A red window for the face of a toy robot's helmet, lit from behind.

- Datum: the helmet's middle plane, its front-to-back parting plane, and a level 0.3 above the window's lower edge.
- Window: about 39 wide at most and 27 high, narrowing toward top and bottom.
- Helmet's inner face, on which the part lies: half an oval, 46 wide and 24 deep ahead of the parting plane at height 12. Above 13 it closes as a dome, and at 26 it is about 38 wide and 19.5 deep.
- Two screw bosses, 5.2 across at the tip and about 5.6 where the part passes them, stand 13.5 each side of the middle at height 26.5.
- A 5 mm lamp at height 14 ends 6.6 ahead of the parting plane.
- Load: a child's finger pushing inward with 20 N.
- Needed: 120,000 a year, for indoor play.

The window must glow red, look smooth from outside and stay in when poked. Red polycarbonate does that without paint and doesn't shatter. It is injection moulded, since the face curves both ways.

The outer face follows the helmet's inside at 0.05 mm, which is room for a film of glue. The wall is an even 1.3 mm, so the colour is even too. The outline runs past the window all round, by about 0.9 mm at the lower edge, less beside the screw bosses and more elsewhere. A lap of 0.9 mm along some 110 mm of edge gives about 100 mm² of glue, so a 20 N push loads it with 0.2 MPa.

The sides end 12 mm ahead of the parting plane, which leaves the shell open to the back for the mould and clear of the lamp. Round notches of 5.9 mm let the two screw bosses pass.

CAD program (CadQuery, mm):

```python
"""Visor. It faces -y; x = 0 and y = 0 are the datum's two planes, and its level lies at z = 183."""

import math
import cadquery as cq

END_DRAFT, SHELL_DRAFT = 1.5, 2.5  # flat ends, sculpted walls
SKIRT = 0.5  # sculpted sections run this far past the parting
REACH = 40  # bosses and cutters are drawn this long, and end at the skin
BOSS_D = 5.2

HELMET_WALL = 2
HELMET_FRONT = [(177, 20, 25.5, 2.3), (184, 23, 26.7, 2.25), (195, 25.2, 26.2, 2.2), (220.1, 25.2, 25.5, 2.2)]
HELMET_DOME = 23.9
HELMET_SCREWS = [(13.5, 209.5), (-13.5, 209.5)]
VISOR_WALL, VISOR_BACK = 1.3, 12
VISOR = [(24, 181.8), (24, 199.5), (12, 208), (9.8, 211)]


def spot(across, along, out):
    return cq.Vector(across, -out, along)


def running(lengths):
    """The running total of a list of lengths, from 0."""
    run = [0]
    for length in lengths:
        run.append(run[-1] + length)
    return run


def last_below(values, limit):
    """The index of the last value in a rising list that does not exceed limit."""
    return sum(value <= limit for value in values) - 1


def evenly(run, steps):
    """The places, as fractional indices, that part a rising list of lengths into even steps."""
    lengths = [run[-1] * k / steps for k in range(1, steps)]
    inner = [(last_below(run, s), s) for s in lengths]
    return [0, *(i + (s - run[i]) / (run[i + 1] - run[i]) for i, s in inner), len(run) - 1]


def arch(at, half, high, n, lean):
    """One section of a hump: half a superellipse with draft at its feet. n: 2 an ellipse, 4 nearly square."""
    rise, tilt = high + SKIRT, math.tan(math.radians(lean))
    slope = min(math.tan(math.radians(SHELL_DRAFT)) * rise, 0.5 * half)
    fine = []
    for k in range(201):
        c, s = math.cos(k * math.pi / 200), math.sin(k * math.pi / 200) ** (2 / n) if k < 200 else 0
        out = rise * s - SKIRT
        fine.append(spot((half - slope * s) * math.copysign(abs(c) ** (2 / n), c), at + out * tilt, out))
    run = running((b - a).Length for a, b in zip(fine, fine[1:]))
    points = [fine[int(place)] + (fine[math.ceil(place)] - fine[int(place)]) * (place % 1) for place in evenly(run, 12)]
    ways = [spot(-slope, way * rise * tilt, way * rise).normalized() * (run[-1] / 12) for way in (1, -1)]
    return cq.Wire.assembleEdges([
        cq.Edge.makeSpline(points, tangents=ways, parameters=list(range(13)), scale=False),
        cq.Edge.makeLine(fine[-1], fine[0]),
    ])


def between(rows, at):
    """The row at a place, on smooth curves that pass through the given rows."""
    k = min(max(last_below([r[0] for r in rows], at), 0), len(rows) - 2)
    before, a, b, after = rows[max(k - 1, 0)], rows[k], rows[k + 1], rows[min(k + 2, len(rows) - 1)]
    step, row = b[0] - a[0], [at]
    t = (at - a[0]) / step
    for p, u, v, q in list(zip(before, a, b, after))[1:]:
        rise, fall = (v - p) / (b[0] - before[0]) * step, (q - u) / (after[0] - a[0]) * step
        row.append((1 + 2 * t) * (1 - t) ** 2 * u + t * (1 - t) ** 2 * rise + t * t * (3 - 2 * t) * v + t * t * (t - 1) * fall)
    return row


def hump(rows, wall, dome):
    """Half of a sculpted body, closed at its upper end by a dome of that depth.
    Rows are (along, half width, height, fullness). wall gives the room inside."""
    inset = wall / math.cos(math.radians(END_DRAFT))
    low, high = rows[0][0] + inset, rows[-1][0] - inset
    depth = dome - wall

    def row_at(share):
        at = low + (high - low) * (1 - math.cos(math.pi * share)) / 2
        (_, half, height, n), ahead = between(rows, at), between(rows, at + 0.1)
        half -= wall * math.hypot(1, (ahead[1] - half) / 0.1)
        height -= wall * math.hypot(1, (ahead[2] - height) / 0.1)
        gone = depth - (high - at)
        f = math.sqrt(1 - (0.994 * gone / depth) ** 2) if gone > 0 else 1
        lean = END_DRAFT * math.cos(math.pi * share)  # inner ends stay parallel to outer ones
        return at, half * f, height * f, n, lean

    fine = [row_at(k / 200) for k in range(201)]
    run = running(math.hypot(b[0] - a[0], max(abs(b[1] - a[1]), abs(b[2] - a[2]))) for a, b in zip(fine, fine[1:]))
    count = min(3 * len(rows) + 4, 21)
    sections = [arch(*row_at(place / 200)) for place in evenly(run, count - 1)]
    return cq.Workplane(obj=cq.Solid.makeLoft(sections))


screw_bosses = cq.Workplane("XZ").pushPoints(HELMET_SCREWS).circle((BOSS_D + 0.7) / 2).extrude(REACH)

visor = (
    cq.Workplane("XZ")
    .workplane(offset=VISOR_BACK)
    .polyline(VISOR + [(-x, z) for x, z in reversed(VISOR)])
    .close()
    .extrude(REACH - VISOR_BACK)
    .intersect(hump(HELMET_FRONT, HELMET_WALL + 0.05, HELMET_DOME))
    .cut(hump(HELMET_FRONT, HELMET_WALL + 0.05 + VISOR_WALL, HELMET_DOME))
    .cut(screw_bosses)
)

result = visor
```
